The motor of a robot joint drives its gear through a short shaft, with the joint's cable tube running through the middle. z is from the joint's output face.
- Wave generator: bore 11 mm, z = 21.7 to 27.7, pressed on.
- Two ball bearings, 12 × 18 × 4, from z = 29.2 and z = 47.1, pressed on from opposite ends.
- Magnet rotor: bore 14 mm, z = 33.6 to 46.6, glued.
- Brake disc, z = 54.7 to 59.7, its 12.08 mm hole with two flats 11.3 mm apart: must turn with the shaft yet slide by some tenths, so that both its faces grip.
- Code wheel: bore 11 mm, z = 61.8 to 63.3, glued against a shoulder.
- The cable tube is 9 mm across and turns at another speed; no contact.
- 4,800 rpm, 0.32 N m peak; the brake holds 0.24 N m.
- 2,400 a year.

The 9 mm tube inside and the 12 mm bearings outside leave little metal. A bore of 9.6 mm clears the tube by 0.3 mm, and the walls are 1.2 mm at the bearings and 0.7 mm under the wave generator. The 0.32 N m makes only about 3 MPa of shear there. The press fit asks far more: a seat of 11.04 mm in a bore of 11 mm squeezes the thin wall to about 740 MPa. Hardened and tempered 42CrMo4 yields at 900 MPa or more, so the wall is enough, but it would not be in soft steel.

Diameters fall from a 15 mm collar toward both ends, so every piece but the rear bearing slides over smaller steps to its seat. That bearing is pressed over 10.7 mm of its own diameter, where the brake's disc sits later. The collar is only 0.4 mm wide and parts front bearing and rotor.

The brake's disc slides on two flats, 11.2 mm apart, milled from z = 53.4 to the end. They start behind the rear bearing's seat and leave it round.

Sliding on the flats would wear soft steel, so the shaft is turned and milled from 42CrMo4, hardened and tempered, and then ground along both 12 mm lengths and under the wave generator.

The model, in build123d:

```python
"""Large rotor shaft."""

import functools
import math
from build123d import *

class Sizes:
    """A table of named sizes."""

    def __init__(self, **sizes):
        self.__dict__.update(sizes)


BAND = 5  # the narrow band behind a housing
EYE = 12  # the ring of the link that a pitch housing is bolted to; it adds a seam to the barrel
BOND = 0.04
TIGHT = 0.04
BEARING_FIT = 0.01
TRACK = Sizes(step=0.5, cone=1.4)  # the seal's track stands over the pilot, and a cone of 20 degrees leads the lip onto it
CLAMP = Sizes(pitch=0.5, relief=1.3, groove=0.4, dip=2.2, lip=1.2, notch=3, notches=6)  # the clamp disc screws onto the hub
RING_SEAT = Sizes(length=1.5, shaft=11, tube=8.4)  # the encoders' rings stand on shoulders
JOURNAL = 12
BEARING_WIDTH = 4
SHAFT_BORE, GENERATOR_BORE, MAGNET_SEAT = 9.6, 11, 14
SHAFT_COLLAR = Sizes(d=15, width=0.4)
SEAL_PLATE = Sizes(rim=1.5, relief=0.7, web=2.2)  # between gear and motor; it carries the sealed front bearing
END_TURNS = Sizes(height=3, air=0.5, inside=1.1, outside=1.4)  # of the windings: over the stack, their room, and how far they keep from its bore and its rim
BOARD_THICK = 1.2
SENSOR_GAP = 1.5
BRAKE = Sizes(bore=18, play=0.1, flats=11.2, screws=(60, 180, 300), side=0.5, room=3.5)  # thin brakes for robot joints; the room behind one is the encoders'
LARGE_BRAKE = Sizes(d=39, height=10, nm=0.24, plate=1.5, disc=29, lining=2, circle=33, seat=9, bolt=2.5, screw=12, lead=(-11, -14), grams=(52, 7))


class Drive(Sizes):
    """The sizes of one cartridge, and the stations along it that follow from them."""

    def __init__(self, **sizes):
        super().__init__(**sizes)
        self.back = self.nose + self.length + BAND
        self.half = (self.length + BAND) / 2
        self.middle = self.nose + self.half
        self.eye_face = self.back - EYE
        self.pilot = self.seal[0] - 2 * TRACK.step
        self.bearing_end = self.bearing_start + self.bearing[2]
        self.clamp_start = self.bearing_end - CLAMP.dip
        self.hub_end = self.bearing_end + CLAMP.lip
        self.boss_end = self.hub_end + self.boss[2]
        self.gear_end = self.hub_end + self.gear_length
        self.spline_start = self.gear_end - self.spline_width
        self.cup_start = self.front_bearing = self.gear_end + SEAL_PLATE.rim
        self.flange_end = self.cup_start + self.cup_flange
        self.plate_end = self.front_bearing + BEARING_WIDTH
        self.stack_start = self.plate_end + SHAFT_COLLAR.width
        self.stack_end = self.stack_start + self.stack
        self.rotor_hub_end = self.stack_start + self.rotor_hub
        self.overhang = self.stack - self.rotor_hub
        self.wall_start = self.rotor_hub_end + END_TURNS.height + END_TURNS.air
        self.wall_end = self.wall_start + 3
        self.coil_floor = self.wall_start + self.overhang
        self.rear_bearing = self.rotor_hub_end + 0.5
        self.spring = self.rear_bearing + BEARING_WIDTH
        if self.brake:
            self.recess_d, self.recess_depth = self.brake.d + BRAKE.side, self.brake.height + BRAKE.room
        self.cup_end = self.wall_end + self.recess_depth
        self.ring_top = self.cup_end - SENSOR_GAP
        self.shaft_end = self.ring_top - 1.8
        self.board_top = self.cup_end + BOARD_THICK


LARGE = Drive(
    name="Large", variant="Large", brake=LARGE_BRAKE, d=80, length=41, nose=0, bearing=(40, 56, 8), bearing_start=4.5, seal=(45, 52), shoulder=45, neck=36, clamp_d=48, band_bore=74,
    gear=20, gear_d=70, gear_length=14, spline_width=6, spline_circle=62, flexspline_d=51, boss=(20, 32, 2), flex_circle=26, flex_screws=12, ratio=160, rated=28, peak=36,
    bolt=3, bolts=6, bolt_angle=0, bolt_circle=62, tie_seat=3.6, tie_length=(45, 40), gear_screw=25, pin_angle=285, pins=(20, 14), cup_flange=1.5,
    hub_bolt=4, hub_circle=32, hub_screw=12, hub_thread=9.2, pad=4.5, dowel=3, dowel_radius=18, dowel_slot=3.8, way_d=24, spot_d=41,
    stator_d=52, gap_d=36, stack=15, rotor_hub=13, coils=18, sleeve_d=55, cup_edge=1.2, board_d=51, board_circle=46, sockets=(9.5, 20), drop=30,
    phase_radius=22.8, phase_d=3.5, phase_pitch=2.6, phase_wire=1.3, fan=5.5, motor_nm=0.27, rib_d=70, cover_seal=(67, 76), tunnel_end=55,
    motor_grams=(100, 64), grams=Sizes(bearing=58, spline=85, flexspline=19, generator=28, seal=3))
CUT = Mode.SUBTRACT


def broken(points):
    """A turned outline of (r, z) or (r, z, chamfer), with its chamfers put in."""
    out = []
    for k, point in enumerate(points):
        if len(point) == 2:
            out.append(point)
            continue
        for other in (points[k - 1], points[(k + 1) % len(points)]):
            share = point[2] / math.dist(point[:2], other[:2])
            out.append((point[0] + (other[0] - point[0]) * share, point[1] + (other[1] - point[1]) * share))
    return out


def spun(points):
    """The solid that an outline of (r, z) sweeps about z."""
    return Solid.revolve(Face(Wire.make_polygon([(r, 0, z) for r, z in broken(points)])), 360, Axis.Z)


def block(x0, x1, y0, y1, z0, z1):
    return Solid.make_box(abs(x1 - x0), abs(y1 - y0), abs(z1 - z0), Plane((min(x0, x1), min(y0, y1), min(z0, z1))))


def shaft_outside(size):
    """Both bearings and the wave generator are pressed on, up to shoulders."""
    journal, seat, magnets = (JOURNAL + BEARING_FIT) / 2, (GENERATOR_BORE + TIGHT) / 2, (MAGNET_SEAT - BOND) / 2
    shoulder, collar, end = size.shaft_end - RING_SEAT.length, SHAFT_COLLAR.d / 2, (RING_SEAT.shaft - BOND) / 2
    return [(seat, size.spline_start, 0.2), (seat, size.gear_end), (journal, size.gear_end, 0.2), (journal, size.plate_end), (collar, size.plate_end), (collar, size.stack_start),
            (magnets, size.stack_start), (magnets, size.rear_bearing, 0.2), (journal, size.rear_bearing), (journal, shoulder, 0.2), (end, shoulder), (end, size.shaft_end, 0.2)]


def flats_start(size):
    return size.wall_end + 0.3


@functools.cache
def make_rotor_shaft(size):
    """A brake's disc slides on two flats."""
    with BuildPart() as shaft:
        add(spun(shaft_outside(size) + [(SHAFT_BORE / 2, size.shaft_end), (SHAFT_BORE / 2, size.spline_start)]))
        for way in (1, -1) if size.brake else ():
            add(block(-JOURNAL, JOURNAL, way * BRAKE.flats / 2, way * JOURNAL, flats_start(size), size.shaft_end), mode=CUT)
    return shaft.part


result = make_rotor_shaft(LARGE)
```
